All supplies of a packing robot enter at the rear of its cast-iron foot. This piece closes the opening there and carries the connectors.

Datum: centre of the opening; x sideways, y up.

- The opening is 236 by 60 mm. Around it are six M5 threads, at x = 0 and ±129, y = ±39.
- Two bulkhead connectors, size 10 B: each body needs a 66 by 36 mm cut-out and four M4 screws at ±41.5 by ±16 mm. Their flanges are 93 mm wide.
- One air fitting with an M16 shank and a 24 mm nut behind.
- Three earth leads with 10 mm ring lugs, each on a point of its own with bare metal contact.
- Everything behind must pass through the opening.
- Free face: x ±145, y from −55 to 73.
- Connectors are changed from outside, with no hand behind them.

Yearly need: 200.

The connectors must come off from outside, so their screws need threads in the piece itself. That sets the thickness: 5 mm of S235 gives seven turns of M4, where thin sheet would need loose nuts behind.

The plate is 276 by 94 mm, which covers the opening by 20 mm at the ends and 17 mm above and below. The outline and both cut-outs are laser-cut; the threads and round holes are drilled.

The connectors sit at x = 72 and −26, which leaves 5 mm between their flanges. The air fitting goes at x = −96, 12 mm up, where its nut still passes the opening. Below it, three reamed 5 mm holes, 16 mm apart, take press-in studs, so each earth lead has its own and none turns when its nut is tightened. The plate is powder-coated with these points masked, to keep the contact bare.

The part in FreeCAD (millimetres):

```python
"""Connector plate."""

import FreeCAD as App
import Part
from FreeCAD import Vector

CLEARANCE = {3: 3.4, 4: 4.5, 5: 5.5, 6: 6.6, 8: 9, 12: 13.5}  # ISO 273, medium


def grid(xs, ys):
    return [(x, y) for x in xs for y in ys]


def both(*values):
    return sorted({side * v for v in values for side in (-1, 1)})


TAPPED_SHEET = 5
PLUG_PLATE = (276, 94, 6)
SOCKETS_AT = (72, -26)
SOCKET_CUT = (66, 36)
AIR_AT = (-96, 12)
EARTH_STUD = (5, 16)
SOCKET_SCREW = 4
SOCKET_HOLES = grid(both(41.5), both(16))  # EN 175301-801, size 10 B
PLUG_PLATE_HOLES = {
    "foot": (grid(both(0, 129), both(39)), CLEARANCE[5]),
    **{name: ([(at + x, y) for x, y in SOCKET_HOLES], SOCKET_SCREW) for name, at in zip(("power socket", "signal socket"), SOCKETS_AT)},
    "air inlet": ([AIR_AT], 16.5),
    "earth": (grid(range(-76, -109, -16), [-14]), EARTH_STUD[0]),
}


def rounded_box(length, width, radius, height, x=0, z=0):
    """A box with rounded upright edges, centred on (x, 0), that stands at height z."""
    box = Part.makeBox(length, width, height, Vector(x - length / 2, -width / 2, z))
    upright = [e for e in box.Edges if e.BoundBox.ZLength > height / 2]
    return box.makeFillet(radius, upright)


def drill(part, *patterns):
    """Drills each pattern through the part."""
    tools = [
        Part.makeCylinder(d / 2, TAPPED_SHEET + 2, Vector(x, y, -1))
        for spots, d in patterns
        for x, y in spots
    ]
    return part.cut(tools)


def connector_plate_blank():
    blank = rounded_box(*PLUG_PLATE, TAPPED_SHEET)
    return blank.cut([rounded_box(*SOCKET_CUT, 2, TAPPED_SHEET + 2, x, -1) for x in SOCKETS_AT])


def make_connector_plate():
    return drill(connector_plate_blank(), *PLUG_PLATE_HOLES.values())


result = make_connector_plate()
Part.show(result)
```
